Work fixtures on a screw-driving machine bolt to a flat plate that rides on a saddle. Measured from the plate's centre, the saddle offers two rails 146 mm long, 138 mm apart inside and 170 mm over all, with M5 threads at ±77 across and ±55 mm along and 4 mm dowels at ±77 mm on the cross axis; a fixed strip passes 3 mm below the plate between the rails. Fixtures need a four-by-four pattern of M5 threads, 45 mm apart across and 70 mm along, and two 6 mm dowels at ±45 mm on the cross axis; work and driver press with 122 N, under which the plate may sag 0.02 mm, and 600 plates are made a year.

The plate has to be flat, stiff between the rails and full of accurate holes. That suits milled 6061-T6 plate: holes and outline come from one set-up, then the plate is faced to thickness.

It measures 180 x 230 x 10 mm. The outermost threads are at 67.5 and 105 mm, which leaves at least 10 mm to every edge. At 10 mm thick the M5 threads are two diameters long. With 122 N in the middle of the 138 mm span, and only the 146 mm over the rails counted, sag is 122 x 138³ / (48 x 70,000 x 12,170) = 0.008 mm.

The four screws into the saddle sit in counterbores 5.2 mm deep, so their 5 mm heads stay below the face and a fixture lies flat over them.

The 6 mm dowel holes are reamed 0.02 mm under size to grip the pins. The holes for the saddle's dowels are 4.03 mm, so the table lifts off and returns to its place.

The part in FreeCAD (millimetres):

```python
"""Table."""

import FreeCAD as App
import Part
from FreeCAD import Vector

CLEAR = {3: 3.4, 4: 4.5, 5: 5.5, 8: 9, 10: 11}
SINK = {3: (6.5, 3.2), 4: (8, 4.2), 5: (10, 5.2)}  # counterbore, its depth
LEAD_IN, DOWEL_GRIP = 0.5, 0.02  # an m6 dowel's hole in aluminium is reamed so much under size


def grid(xs, ys):
    return [(x, y) for x in xs for y in ys]


def pair(half, middle=0):
    return (middle - half, middle + half)


def row(count, pitch, middle=0):
    return [middle + (k - (count - 1) / 2) * pitch for k in range(count)]


def on(level, points):
    """Spots on the upward face at the given level."""
    return [Vector(x, y, level) for x, y in points]


TABLE_W, TABLE_L, TABLE_T, TABLE_HOLES = 180, 230, 10, grid(pair(77), pair(55))
TABLE_GRID, TABLE_DOWELS = (row(4, 45), row(4, 70)), grid(pair(45), [0])
SADDLE_DOWELS = [(-77, 0), (77, 0)]


def pad(xs, ys, zs, r):
    """A block between the given faces, its upright corners rounded."""
    block = Part.makeBox(xs[1] - xs[0], ys[1] - ys[0], zs[1] - zs[0], Vector(xs[0], ys[0], zs[0]))
    upright = [e for e in block.Edges if e.BoundBox.ZLength > (zs[1] - zs[0]) / 2]
    return block.makeFillet(r, upright)


def hole(shape, spots, d, depth, lead=0):
    shape = shape.cut([Part.makeCylinder(d / 2, depth, s - Vector(0, 0, depth)) for s in spots])
    if lead:
        shape = shape.cut([Part.makeCone(d / 2, d / 2 + lead, lead, s - Vector(0, 0, lead)) for s in spots])
    return shape


def counterbored(shape, spots, m, thickness):
    shape = hole(shape, spots, CLEAR[m], thickness)
    return hole(shape, spots, *SINK[m])


p = pad(pair(TABLE_W / 2), pair(TABLE_L / 2), (0, TABLE_T), 8)
p = hole(p, on(TABLE_T, grid(*TABLE_GRID)), 5, TABLE_T)
p = counterbored(p, on(TABLE_T, TABLE_HOLES), 5, TABLE_T)
p = hole(p, on(TABLE_T, TABLE_DOWELS), 6 - DOWEL_GRIP, TABLE_T, LEAD_IN)
p = hole(p, on(TABLE_T, SADDLE_DOWELS), 4.03, TABLE_T)

result = p.removeSplitter()
Part.show(result)
```
